The moving mast of a stacker needs a target for a fixed inductive switch. The switch should see it from the lowest position until the forks are just under 300 mm above the floor, then lose it.

All heights are from the floor with the mast down, when the forks are at 90. The mast rises 1 mm for every 2 mm of fork travel.

The switch has an 18 mm face centred at height 205 and a range of 8. A flat steel cross strap on the mast passes 7 mm in front of it, covering heights 130 to 250. Your part goes on that strap. The fixed foot plate below has its top at 98 and must not be touched. The mast can shift a few millimetres sideways.

Quantity: 150 a year. No load apart from vibration.

Forks at 300 mean that the mast has risen 105, so the target's lower edge must start about 105 below the switch's axis. I put it at height 102. It passes the axis after 103 of rise, with the forks at 296; the height at which the switch really lets go is to be measured. The strap alone ends at 130 and would be lost at 240.

The target is a plain rectangle of S235, which an inductive switch sees well. It is laser-cut, welded to the strap and coated with it. At 3.04 thick it brings the gap from 7 down to 4, the middle of the switch's range.

It is 138 high, up to 240, so the whole sensing face is covered when the mast is down. The lower 28 hang below the strap, 4 above the foot plate.

The width is 44. That leaves 13 beside the switch's face on each side for the mast's shift and for welding error. The corners have 2 mm radii.

The model, in build123d:

```python
"""Switch flag. z is the height from the floor with the mast raised by 1500: take off 1500 for the mast down. The strap's face is at y = 0, and the switch is toward -y."""

import math
from functools import cache
from build123d import *

T3 = 3.04
INNER_Z = (1600, 3470)
STRAP_H = 120
STRAP_Z = (1630, 2215)
FLAG_W = 44


def outline(corners, plane=Plane.XY):
    """The face within corners (u, v) or (u, v, radius)."""
    spans = []
    for before, here, after in zip([corners[-1], *corners], corners, [*corners[1:], corners[0]]):
        p, r = Vector(*here[:2]), here[2] if len(here) > 2 else 0
        a, b = (Vector(*before[:2]) - p).normalized(), (Vector(*after[:2]) - p).normalized()
        half = math.radians(a.get_angle(b)) / 2
        spans.append((p + a * (r / math.tan(half)), p + (a + b).normalized() * (r / math.sin(half) - r), p + b * (r / math.tan(half))) if r else (p,))
    edges = []
    for span, after in zip(spans, [*spans[1:], spans[0]]):
        edges += [Edge.make_three_point_arc(*span)] if len(span) > 1 else []
        edges += [Edge.make_line(span[-1], after[0])] if (span[-1] - after[0]).length > 1e-6 else []
    return Face(Wire(edges)).moved(plane.location)


def oblong(u, v, r=0):
    return [(u[0], v[0], r), (u[1], v[0], r), (u[1], v[1], r), (u[0], v[1], r)]


def about(middle, size):
    return middle - size / 2, middle + size / 2


def plate(corners, t, plane=Plane.XY, mode=Mode.ADD, centred=False):
    extrude(outline(corners, plane.offset(-t / 2) if centred else plane), t, dir=plane.z_dir, mode=mode)


@cache
def make_switch_flag():
    with BuildPart() as flag:
        plate(oblong(about(0, FLAG_W), (INNER_Z[0] + 2, STRAP_Z[0] + STRAP_H - 10), 2), T3, Plane.XZ)
    return flag.part


result = make_switch_flag()
```
